- Needed: 120,000 a year, two for each small indoor quadcopter.
- Job: lift 6 g at about 20,000 rpm, and 0.1 N at about 26,000 rpm, turning anticlockwise seen from above.
- Datum: the shaft's axis and the top of its stop ring.
- Shaft: plain, 0.8 mm across, ending 4.5 mm above the datum. The stop ring is 1.8 mm across.
- Torque through the shaft: 0.34 mN·m in hover, 1.1 when the motor stalls.
- Guard ring around it: 16.4 mm inside radius, widening above 1.7 mm; its top is at 4.1 mm. The blades must stay inside it.
- Below: the motor's socket reaches up to −0.4 mm, the spokes to −1.2 mm.
- It strikes curtains and fingers, and must come off for replacement.
- The moulder can't make polycarbonate thinner than 1 mm. Moulds open straight.

Four blades reach 15.6 mm at their tip corners, which leaves 0.8 mm to the ring. Their pitch falls from 39° at 4.7 mm radius to 22° at the tip, because the tip moves faster through the same air. They are 0.75 mm thick and thin to about 0.2 at the edges. Polycarbonate is out at that thickness here, so the piece is injection moulded in PP, which also bends in a strike.

At 26,000 rpm an even blade would pull ½ × 900 × 2,720² × 0.0155² = 0.8 MPa at its root. The narrower root here sees about 1 MPa, so spin doesn't set the thickness.

The hub is 5.6 mm across and 4.5 tall, flush with the shaft's end. It is cored from below, which leaves walls of about 0.7 mm and a central boss that lands on the stop ring. Three flats in the bore press 0.05 mm deep on the shaft, and the 0.9 mm bore between them gives the plastic room to yield. Their hold at stall is to be tested.

The model, in FreeCAD:

```python
"""Propeller CCW."""

import FreeCAD as App
import Part
from FreeCAD import Vector
from math import cos, hypot, pi, radians, sin, tan

DRAFT = 0.9
LEAD_IN = 0.3
HUB_R, HUB_H, HUB_WALL, HUB_ROUND = 2.8, 4.5, 0.75, 0.5
BOSS_R = 1.3  # pushed down on the shaft's stop ring, which leaves the shaft's end flush
HUB_GRIP, HUB_BORE = 0.7, 0.9  # three flats press 0.05 deep on the 0.8 shaft, and give into the wider bore between them
BLADES, BLADE_T, CAMBER = 4, 0.75, 0.25
AEROFOIL = [(0, 0.3), (0.06, 0.8), (0.15, 0.97), (0.4, 1), (0.8, 0.95), (0.92, 0.7), (1, 0.3)]  # share of the chord from the leading edge, and of the thickness
BLADE = [  # radius; leading edge ahead and up; trailing edge behind and up
    (2, 1.1, 3.5, 1.4, 0.4),
    (4.7, 2.0, 3.7, 2.1, 0.4),
    (7.4, 2.5, 3.7, 2.3, 0.5),
    (10.1, 2.7, 3.5, 2.3, 0.7),
    (12.8, 2.5, 3.2, 2.2, 1.0),
    (15.5, 2.0, 2.9, 2.0, 1.3),
]


def lean(height, angle=DRAFT):
    return height * tan(radians(angle))


def blade_line(row, side=0):
    """Points from the leading to the trailing edge: on the camber line, or on the upper or lower face."""
    radius, ahead, high, behind, low = row
    steep = hypot(ahead + behind, high - low) / (ahead + behind)
    return [Vector(radius, ahead - s * (ahead + behind), high - s * (high - low) + steep * (4 * CAMBER * s * (1 - s) + side * share * BLADE_T / 2)) for s, share in AEROFOIL]


def blade_section(row):
    """A cambered aerofoil that thins to a narrow land at each edge."""
    over, under = blade_line(row, 1), blade_line(row, -1)
    upper, lower = Part.BSplineCurve(), Part.BSplineCurve()
    upper.interpolate(over)
    lower.interpolate(under)
    return Part.Wire([
        upper.toShape(),
        Part.makeLine(over[-1], under[-1]),
        lower.toShape(),
        Part.makeLine(under[0], over[0]),
    ])


def make_propeller_ccw():
    blade = Part.makeLoft([blade_section(row) for row in BLADE], True, False, False, 8)

    hub = Part.makeCylinder(HUB_R, HUB_H)
    hub = hub.makeFillet(HUB_ROUND, [e for e in hub.Edges if e.BoundBox.ZMin > HUB_H - 0.01])
    blades = [blade.rotated(Vector(0, 0, 0), Vector(0, 0, 1), i * 360 / BLADES) for i in range(BLADES)]
    propeller = hub.fuse(blades).removeSplitter()

    # cored from below round the boss, which has a lead-in for the shaft
    roof, bore = HUB_H - 1, HUB_BORE / 2
    core = Part.makeCone(HUB_R - HUB_WALL + lean(roof), HUB_R - HUB_WALL, roof)
    core = core.cut(Part.makeCone(BOSS_R - lean(roof), BOSS_R, roof))
    core = core.makeFillet(HUB_WALL / 3, [e for e in core.Edges if e.BoundBox.ZMin > roof - 0.01])
    lead_in = Part.makeCone(bore + 0.1, HUB_GRIP / 2 - 0.05, LEAD_IN)

    corner = HUB_GRIP / 2 / cos(pi / 3)
    points = [Vector(corner * cos(i * 2 * pi / 3), corner * sin(i * 2 * pi / 3), 0) for i in range(3)]
    flats = Part.Face(Part.makePolygon(points + points[:1])).extrude(Vector(0, 0, HUB_H))
    grip = Part.makeCylinder(bore, HUB_H).common(flats).removeSplitter()

    return propeller.cut(core).cut(lead_in).cut(grip).removeSplitter()


result = make_propeller_ccw()
Part.show(result)
```
